This part joins a hollow motor shaft to an exchangeable vacuum nozzle below it, in a placement head built 400 times a year.

Datum: the shaft's shoulder, in mm downward.

- Shaft: 7 diameter, ending at 9. Two flats, 6 across, run from 1.5 to 6.5.
- Nozzle shank: 8 diameter, 12 long, above a flat shoulder. A ring groove of 1.6 radius, centred 5.08 from the axis, lies 5.94 above that shoulder.
- The nozzle goes in at any angle and comes out by hand without tools. It must seat firmly on its shoulder, and stay there during a puff of air.
- Both joints hold a vacuum of 0.6 bar below ambient.
- The tip takes 8 N upward and should run true within 0.2 mm.
- The spindle turns at up to 800 rpm, so the holder should be slim.

Runout decides how this is made: both bores and their seal grooves are turned in one chucking, from free-cutting steel, then blackened. The part is 12 mm in diameter at the top, 11 mm at the nose and 22.5 mm long. Upward load passes straight from the nozzle's shoulder to the shaft's.

Three cross-drilled holes of 3.1 mm take 3 mm balls, pressed inward by an elastic band. The drill's point leaves a lip that stops them falling into the bore. The holes lie 0.26 mm above the nozzle's groove, so the balls bear on its upper edge and draw the shoulder home. A ring groove works at any angle.

Two M3 set screws, 120° apart and 4.3 mm down, fix the shaft; one bears on a flat. The shaft's O-ring groove lies at 7.55 mm, below the flats, where the shaft is fully round. The nozzle's groove is shaped for a light 12% squeeze, because that ring slides. The wall outside it is only 0.6 mm.

CAD program (FreeCAD, mm):

```python
"""Nozzle holder. The top face is z = 0; the first ball lies on +X."""

import math
import FreeCAD as App
import Part
from FreeCAD import Vector

POINT = math.tan(math.radians(31))  # height of a 118 degree drill point over its radius
EDGE = 0.3  # chamfer of turned edges and bore mouths
TURN_SHAFT_D = 7
TURN_SHAFT_AF = 6
HOLDER_D, HOLDER_NOSE_D, HOLDER_L, HOLDER_STEP, HOLDER_SET = 12, 11, 22.5, 9.2, 4.3
SHANK_D = 8
HOLDER_SOCKET = 13
SEAL_GROOVE_W = 1.3
SEALS = [(TURN_SHAFT_D, 7.55, 0.75), (SHANK_D, 12.35, 0.87)]
BALL_AT = 16.3
BALL_HOLE = 3.1
BALL_POINT = 3.1
HOLDER_SETS = {0: TURN_SHAFT_AF, -120: TURN_SHAFT_D}


def turned(points):
    """A solid of revolution about Z through (radius, z) points."""
    profile = Part.makePolygon([Vector(x, 0, z) for x, z in points + points[:1]])
    return Part.Face(profile).revolve(Vector(0, 0, 0), Vector(0, 0, 1), 360)


def drilled(d, depth):
    """A blind hole with its drill point, down from z = 0."""
    return turned([(0, 0), (d / 2, 0), (d / 2, -depth), (0, -depth - POINT * d / 2)])


r, nose, step = HOLDER_D / 2, HOLDER_NOSE_D / 2, HOLDER_SOCKET - HOLDER_L
shaft, shank = TURN_SHAFT_D / 2, SHANK_D / 2
holder = turned([(shaft + EDGE, 0), (r - EDGE, 0), (r, -EDGE), (r, 0.5 - HOLDER_STEP), (nose, -HOLDER_STEP), (nose, EDGE - HOLDER_L),
                 (nose - EDGE, -HOLDER_L), (shank + EDGE, -HOLDER_L), (shank, EDGE - HOLDER_L), (shank, step - 0.5), (shaft, step), (shaft, -EDGE)])
for bore, depth, groove in SEALS:
    holder = holder.cut(Part.makeCylinder(bore / 2 + groove, SEAL_GROOVE_W, Vector(0, 0, -depth - SEAL_GROOVE_W / 2)))

# the drill's point leaves a lip that keeps the ball
ball_hole = drilled(BALL_HOLE, r - BALL_POINT - POINT * BALL_HOLE / 2)
ball_hole.Placement = App.Placement(Vector(r, 0, -BALL_AT), App.Rotation(Vector(0, 1, 0), 90))
for k in range(3):
    holder = holder.cut(ball_hole.rotated(Vector(0, 0, 0), Vector(0, 0, 1), 120 * k))

set_hole = Part.makeCylinder(3 / 2, r + 1, Vector(0, 0, -HOLDER_SET), Vector(1, 0, 0))
for a in HOLDER_SETS:
    holder = holder.cut(set_hole.rotated(Vector(0, 0, 0), Vector(0, 0, 1), a))

result = holder
Part.show(result)
```
